Design the main leaf of a prosthetic foot: it carries the ankle and bends at push-off. We build 1,000 a year and cost matters more than the last grams. Take x from the back of the heel, z from the sole.

A keel stands on its top face at x 64, z 31, where the face falls 15° toward the toes. Two M6 bolts, 15 mm either side of the middle, clamp keel, this leaf and a heel leaf below. Along the slope, a rubber bumper with a 10 mm peg sits 26.3 mm behind the bolts, and a 25 mm buffer presses 28 mm ahead of them. Two pads carry the front at x 187, undersides of the leaf at z 8.5, centred 6.5 mm inward and 15 mm outward. The tip ends near x 220 in a slot between z 11 and 16.5.

At push-off the pads push up with 1,670 N and the buffer down with 7.0 kN, for 3 million cycles. The two pads must follow a cross slope of 8°.

Bending peaks under the buffer: 1,670 N × 96 mm = 160 N m. Aluminium 7075-T6 bears about 250 MPa from zero to peak for 3 million cycles, and plate needs no lay-up mould. Both faces are milled from the flanks; the plan is cut square to the keel's seat, and the leaf is anodised.

At 46 mm wide and 9.1 mm thick under the buffer, the stress is 252 MPa, so the life has to be proved by test. The buffer's couple cancels the moment at the keel, where the faces run parallel, 6.3 mm apart. The tail thins to 3 mm and the tip to 2.2 mm.

A 3 mm split parts the front into two halves, one to a pad, so that they can bend by different amounts. It ends in an oval eye of 20 × 8 mm instead of a sharp notch, and the leaf is 12 mm thick there. The bolts get 6.6 mm holes, the bumper's peg a 10 mm one.

On the 8° cross slope one half may have to bear the whole 1,670 N. At x 156 the outer half is 19.5 mm wide. There 6.0 mm of thickness would do for two halves that share the force, but one alone would see 1,670 N × 31 mm × 6 / (19.5 mm × (6.0 mm)²) = 440 MPa. So it is 8.2 mm thick, which makes 237 MPa, and ahead of the eye the stress nowhere passes 245 MPa. Beside the eye it is 1,670 N × 57 mm × 6 / (17.8 mm × (12 mm)²) = 223 MPa. The oval raises that at its edge, so the life test has to load each half alone too. The extra metal lies on the top face, ahead of the buffer, and weighs about 16 g.

Over the 21.5 mm between the pads' centres the cross slope rises 3.0 mm. The thinner half would bend about 2.7 mm from the eye on, which is still short, and this one bends about 1.2 mm. So the leaf alone doesn't follow the slope, and the rubber must give the other 1.8 mm. The designer of the pads and the sole is asked for that much under 1,670 N on one pad, about a fifth of the 8.5 mm between leaf and floor.

CAD program (build123d, mm):

```python
"""Toe spring."""

import math
from build123d import *

FOOT_L = 250
SEAT_X, SEAT_Z, SLOPE = 64, 31, 15  # the keel's seat on the toe spring, and its fall toward the toes
SEAT = Pos(SEAT_X, 0, SEAT_Z) * Rot(0, SLOPE, 0)
TAIL_X, TAIL_T = 16, 3
TOE_SPRING_T, TOE_SIDES = 6.3, (-21, 25)  # at the keel; y of its flanks
TOE_SEAT_AT = (-15, 8)  # along the slope: both faces are parallel here; ahead, the leaf is as thick as the moment asks
TOE_KNEE_X, TOE_KNEE_R = 110, 30  # the slope ends; the radius starts just ahead of the buffer
TOE_TOP = [(130, 22.3, 30), (156, 17.1, 80), (183, 12.4, 100), (202, 11.2, 40), (222, 15.7, 0)]  # x, z, radius; from the split's eye on, each half is sized for the whole force alone; the life test has to prove the eye's edge
TOE_UNDER = [(98, 10.5, 90), (172, 8.5, 200), (202, 8.5, 40), (222, 13.5, 0)]
TAIL_PLAN = [(-47.5, TOE_SIDES[0], 12), (-47.5, TOE_SIDES[1], 12)]
TOE_PLAN = [(112, TOE_SIDES[0], 100), (155, -9, 8), (155, TOE_SIDES[1], 14)]
SPLIT_W = 3
TOE_SPLIT = [(75, 4), (160, 4)]
SPLIT_EYE_L, SPLIT_EYE_W = 20, 8  # the toe's split ends in a long oval, which lowers the stress peak there
PIVOT_H = 23.5
KEEL_BOLT_Y = 15
KEEL_HOLE_D = 6.6
LEAN = 18
PIVOT_X = 14.5
PIVOT_Z = -29.5
POST_X = -12
POST_FOOT_Z = -32.5
POST_FLANGE_D = 15.5
BALL_R = 10
PEG_D = 10
PIVOT = SEAT * Pos(0, 0, PIVOT_H)
ANKLE = Pos(PIVOT.position) * Rot(0, LEAN, 0) * Pos(-PIVOT_X, 0, -PIVOT_Z)
POST = ANKLE * Pos(POST_X, 0, POST_FOOT_Z)
BALL_UP = math.sqrt(BALL_R**2 - (POST_FLANGE_D / 2) ** 2)
BALL = POST * Pos(0, 0, BALL_UP)
BUMPER = SEAT * Pos((SEAT.inverse() * BALL).position.X, 0)
KEEL_BOLTS = [(0, side * KEEL_BOLT_Y) for side in (-1, 1)]
KEEL_HOLES = [SEAT * Pos(x, y) for x, y in KEEL_BOLTS]


def tan(degrees):
    return math.tan(math.radians(degrees))


def in_side_view(frame, x, z):
    """x, z of a place that is given in a tilted frame."""
    place = (frame * Pos(x, 0, z)).position
    return place.X, place.Z


def on_slope(along, under=0):
    """x, z of a place along the toe spring's slope, so far under its top face."""
    return in_side_view(SEAT, along, -under)


def slope_z(x, under=0):
    return SEAT_Z - (x - SEAT_X) * tan(SLOPE) - under / math.cos(math.radians(SLOPE))


def outline(corners):
    """A face through corners (u, v, radius)."""
    face = Face(Wire.make_polygon([c[:2] for c in corners]))
    face = face if face.normal_at().Z > 0 else -face
    for u, v, radius in corners:
        if radius:
            face = face.fillet_2d(radius, [face.vertices().sort_by_distance((u, v, 0))[0]])
    return face


def toe_profile():
    return outline([(TAIL_X, slope_z(TAIL_X), 0), (TOE_KNEE_X, slope_z(TOE_KNEE_X), TOE_KNEE_R), *TOE_TOP, *TOE_UNDER[::-1],
                    *((*on_slope(along, TOE_SPRING_T), 20) for along in TOE_SEAT_AT[::-1]), (TAIL_X, slope_z(TAIL_X, TAIL_T), 0)])


def toe_plan():
    return outline([*TOE_PLAN, *TAIL_PLAN[::-1]])


def split_leaf(profile, plan, split_ends):
    """A leaf from its side profile and its plan, with the split between its halves."""
    a, b = (Vector(*end) for end in split_ends)
    with BuildPart() as leaf:
        with BuildSketch(Plane.XZ):
            add(profile)
        extrude(amount=FOOT_L / 4, both=True)
        with BuildSketch(Plane(SEAT)):
            add(plan)
            SlotCenterPoint((a + b) / 2, b, SPLIT_W, mode=Mode.SUBTRACT)
        extrude(amount=2 * SEAT_Z, both=True, mode=Mode.INTERSECT)
    return leaf.part


leaf = split_leaf(toe_profile(), toe_plan(), TOE_SPLIT)
with BuildPart() as spring:
    add(leaf)
    with BuildSketch(Plane(SEAT).offset(-SEAT_Z)):
        with Locations(TOE_SPLIT[0]):
            Ellipse(SPLIT_EYE_L / 2, SPLIT_EYE_W / 2)
    extrude(amount=2 * SEAT_Z, mode=Mode.SUBTRACT)
    with Locations(KEEL_HOLES):
        Hole(KEEL_HOLE_D / 2)
    with Locations(BUMPER):
        Hole(PEG_D / 2)

result = spring.part
```
